We need the piece that presents twelve fibre ends to an MPO port. Measure back from its front face, in mm.

The mating face is 6.4 x 2.5 and brings two 0.7 pins, 4.6 apart. Between them, in the same plane, lie twelve glass fibres, 0.125 in diameter, at 0.25 pitch; behind, they are coated to 0.24. The ends must stay flush with the face, and the loop they form may lose 1 dB, two passes through the face included.

The plug's housing has a 6.7 x 2.7 mouth and stops a 7 x 3 shoulder at 6. A spacer pushes on the rear end, at 8, with up to 11.8 N. A rubber dam, 3.45 x 1.45 with 0.25 corners, enters the rear by 2.3.

Expect 400 matings, -40 to 85 °C, and 100,000 pieces a year.

Loss decides this part: the fibres must sit within microns of the pins. It is moulded in PPS-GF40, stiff and stable, in a precision tool; a common mould cannot hold it.

The fibre holes are 0.127 mm, 0.002 over the glass, for the last 0.6 mm only. A 0.9 mm funnel leads into each from a 0.18 mm guide bore, which starts as an open groove under a window in the upper face. Stripped ends are slid along the grooves, and epoxy poured through the window bonds them right up to the face, which is then polished.

The pin holes are 0.70 mm for 2 mm behind the face, chamfered 0.1 mm, and widen to 0.72 at the rear, so the core pins draw out. One slide carries all fourteen pins, and their tips sit in a second slide. Hole diameters are held to ±0.001 mm.

The rear cavity is 3.4 x 1.4 mm, which squeezes the dam lightly. The shoulder is 2 mm long and reaches its full 7 mm width only on two narrow front ribs.

The part in CadQuery (millimetres):

```python
"""Ferrule. x runs forward from the rear end, at 0, to the mating face, at 8."""

import cadquery as cq

MT_L, MT_W, MT_H = 8, 6.4, 2.5
SHOULDER_L, SHOULDER_W, SHOULDER_H = 2, 6.5, 3
RIB_L, RIB_W, RIB_SLOPE = 0.4, 7, 0.2
PIN_D, PIN_PITCH = 0.7, 4.6
PIN_FIT_L, PIN_REAR_D, PIN_LEAD = 2, 0.72, 0.1  # the pin holes are chamfered and close at the face, and widen behind it
FIBRES, FIBRE_PITCH = 12, 0.25
CAVITY_W, CAVITY_H, CAVITY_R = 3.4, 1.4, 0.25
CAVITY_L = 2.3
CHAMBER_W, CHAMBER_END, CHAMBER_ROOF, CHAMBER_FLOOR = 3.1, 5.5, 0.4, -0.25
GROOVE_X, GROOVE_D = 3.3, 0.18
FINE_D, FINE_L, FUNNEL_L = 0.127, 0.6, 0.9  # fibre holes in the face
WINDOW_X, WINDOW_L, WINDOW_W, WINDOW_BEVEL = 2.95, 1.7, 2.7, 0.18
WINDOW_CUT_L, WINDOW_NOSE_W = 0.45, 1.1
MARK_D, MARK_DEPTH, MARK_XS, MARK_Y = 1.05, 0.08, (3, 7.2), 2.3
DOTS, DOT_D, DOT_DEPTH, DOT_X, DOT_Y, DOT_PITCH = 3, 0.55, 0.1, 1, 2.05, 1.45


def both_sides(half):
    """An outline from its points on +y."""
    return [*((x, -y) for x, y in half), *half[::-1]]


def bore(steps):
    """A round hole along x, from its (x, diameter) steps."""
    outline = [(steps[0][0], 0), (steps[-1][0], 0), *[(x, d / 2) for x, d in steps[::-1]]]
    return cq.Workplane("XY").polyline(outline).close().revolve(360, (0, 0, 0), (1, 0, 0))


def glue_room():
    """The ferrule's window and the chamber under it."""
    front, side = WINDOW_X + WINDOW_L, WINDOW_W / 2
    window = (
        cq.Workplane("XY", origin=(0, 0, MT_H / 2 - WINDOW_BEVEL))
        .polyline(both_sides([(WINDOW_X, side), (front - WINDOW_CUT_L, side), (front, WINDOW_NOSE_W / 2)]))
        .close()
    )
    sill = window.val()
    mouth = sill.offset2D(WINDOW_BEVEL, "intersection")[0].translate(cq.Vector(0, 0, WINDOW_BEVEL))
    room = window.extrude(CHAMBER_ROOF + WINDOW_BEVEL - MT_H / 2)
    room = room.union(cq.Workplane(obj=cq.Solid.makeLoft([sill, mouth], True)))
    for floor, end in ((CHAMBER_FLOOR, GROOVE_X), (0, CHAMBER_END)):
        room = room.union(
            cq.Workplane("XY", origin=(CAVITY_L, 0, floor))
            .box(end - CAVITY_L, CHAMBER_W, CHAMBER_ROOF - floor, centered=(False, True, False))
        )
    return room


def fibre_hole():
    """Groove, guide bore, funnel and fine hole."""
    return bore([(GROOVE_X, GROOVE_D), (MT_L - FINE_L - FUNNEL_L, GROOVE_D), (MT_L - FINE_L, FINE_D), (MT_L, FINE_D)])


pin_hole = bore([(0, PIN_REAR_D), (MT_L - PIN_FIT_L, PIN_D), (MT_L - PIN_LEAD, PIN_D), (MT_L, PIN_D + 2 * PIN_LEAD)])
room, hole, rib_x, side = glue_room(), fibre_hole(), SHOULDER_L - RIB_L, SHOULDER_W / 2

# shoulder, with its side ribs
shoulder = (
    cq.Workplane("XY")
    .polyline(both_sides([(0, side), (rib_x - RIB_SLOPE, side), (rib_x, RIB_W / 2), (SHOULDER_L, RIB_W / 2)]))
    .close()
    .extrude(SHOULDER_H / 2, both=True)
)

# cavity for the rubber dam
cavity = (
    cq.Workplane("XY")
    .box(CAVITY_L, CAVITY_W, CAVITY_H, centered=(False, True, True))
    .edges("|X")
    .fillet(CAVITY_R)
)

pin_holes = cq.Workplane("XY").rarray(1, PIN_PITCH, 1, 2).eachpoint(lambda loc: pin_hole.val().moved(loc))
fibre_holes = cq.Workplane("XY").rarray(1, FIBRE_PITCH, 1, FIBRES).eachpoint(lambda loc: hole.val().moved(loc))

# ejector marks
marks = (
    cq.Workplane("XY", origin=(0, 0, MT_H / 2))
    .pushPoints([(x, y) for x in MARK_XS for y in (-MARK_Y, MARK_Y)])
    .circle(MARK_D / 2)
    .extrude(-MARK_DEPTH)
)
dots = (
    cq.Workplane("XY", origin=(0, 0, SHOULDER_H / 2))
    .pushPoints([(DOT_X, DOT_Y - k * DOT_PITCH) for k in range(DOTS)])
    .circle(DOT_D / 2)
    .extrude(-DOT_DEPTH)
)

ferrule = (
    cq.Workplane("XY")
    .box(MT_L, MT_W, MT_H, centered=(False, True, True))
    .union(shoulder)
    .cut(cavity)
    .cut(room)
    .cut(pin_holes)
    .cut(fibre_holes)
    .cut(marks)
    .cut(dots)
)

result = ferrule
```
